An adapter is needed between the forearm tube of a robot and the housing of its first wrist joint, with cables passing through the middle. From the housing's port face, that port is 88.4 mm across with a 62 mm recess 3 mm deep, twelve M3 threads on 74 mm from 0° through 9 mm of metal and a 3 mm dowel at 15°; the tube begins 3 mm away, is 88.9 mm outside, bored 83.6 mm for 29 mm, and has a 5 mm cross hole at 15°, 17 mm from the port face. Each of the 1,500 made a year carries a 70 N m peak from the wrist, and tube and wrist housing may be replaced together as one spare.

Since every main surface is round, I turn the adapter from 6061-T6 bar, drill it and mill the pockets for its screw heads. A pilot of 61.92 mm centres it in the port, and a rim 3 mm thick separates housing and tube. Only the rim's outside is painted: paint would jam the pilot, which has 0.08 mm of play, and weaken the glued joint.

The spigot is 83.4 mm across and 28 mm long, with 0.1 mm all round for adhesive. Its 72 mm bore would leave no room for screw heads on a 74 mm circle, so twelve 6.35 mm pockets run down the inside of its wall. They leave 1.5 mm of metal outside them. The cross pin enters midway between two pockets.

A floor 10 mm thick lets M3 × 16 screws reach 6 mm into the port. Under 70 N m each sees about 4 × 70 / (12 × 0.074) = 315 N. The floor's 54 mm bore passes the cables. Once the tube is bonded on, the screws are shut in, which the shared spare allows.

The model, in CadQuery:

```python
"""Forearm end."""

from math import cos, radians, sin
import cadquery as cq

LEAD = 0.5  # lead-in chamfer
LINK_PLAY = 0.08
PILOT_HEIGHT = 2.5

# Wrist joint
PORT_D = 88.4
M, CLEAR = 3, 3.4  # structural screws
COUNT = 12
CIRCLE = 74
PILOT = 62

TUBE_SEAT, TUBE_SEAT_DEPTH = 83.6, 29  # bored in both ends; it cleans up the widest stock tube
SPIGOT_D, SPIGOT_BORE, SPIGOT_LENGTH = TUBE_SEAT - 0.2, 72, TUBE_SEAT_DEPTH - 1  # bonded
TUBE_PIN = 5
TUBE_PIN_ANGLE = 165
END_RIM, END_FLOOR = 3, 10


def polar(r, angle):
    return r * cos(radians(angle)), r * sin(radians(angle))


pilot, tip, bore = PILOT - LINK_PLAY, END_RIM + SPIGOT_LENGTH, PILOT - 8
outside = [(pilot - 1, -PILOT_HEIGHT), (pilot, LEAD - PILOT_HEIGHT), (pilot, 0), (PORT_D, 0), (PORT_D, END_RIM),
           (SPIGOT_D, END_RIM), (SPIGOT_D, tip - LEAD), (SPIGOT_D - 1, tip)]
inside = [(bore + 1, -PILOT_HEIGHT), (bore, LEAD - PILOT_HEIGHT), (bore, END_FLOOR), (SPIGOT_BORE, END_FLOOR), (SPIGOT_BORE, tip)]

end = (
    cq.Workplane("XZ")
    .polyline([(d / 2, z) for d, z in outside + inside[::-1]])
    .close()
    .revolve(360, (0, 0, 0), (0, 1, 0))
)

# screw heads
end = end.cut(
    cq.Workplane("XY", origin=(0, 0, END_FLOOR))
    .polarArray(CIRCLE / 2, 0, 360, COUNT)
    .circle(6.35 / 2)
    .extrude(tip - END_FLOOR)
)

# wrist screws
end = end.cut(
    cq.Workplane("XY")
    .polarArray(CIRCLE / 2, 0, 360, COUNT)
    .circle(CLEAR / 2)
    .extrude(END_FLOOR)
)

# dowel hole, reamed, and the drilled hole under it
dowel_spot = polar(CIRCLE / 2, 180 / COUNT)
dowel_d, dowel_depth = M + 0.03, 6
for d, depth in [(dowel_d, dowel_depth), (round(dowel_d - 0.2, 1), dowel_depth + 0.6)]:
    end = end.cut(cq.Workplane("XY").moveTo(*dowel_spot).circle(d / 2).extrude(depth))

# cross pin
pin_angle = 180 - TUBE_PIN_ANGLE
pin_face = cq.Plane(
    origin=(*polar(SPIGOT_D / 2, pin_angle), END_RIM + SPIGOT_LENGTH / 2),
    xDir=(0, 0, 1),
    normal=(*polar(1, pin_angle), 0),
)
end = end.cut(cq.Workplane(pin_face).circle((TUBE_PIN - 0.02) / 2).extrude(-6.5))

result = end
```
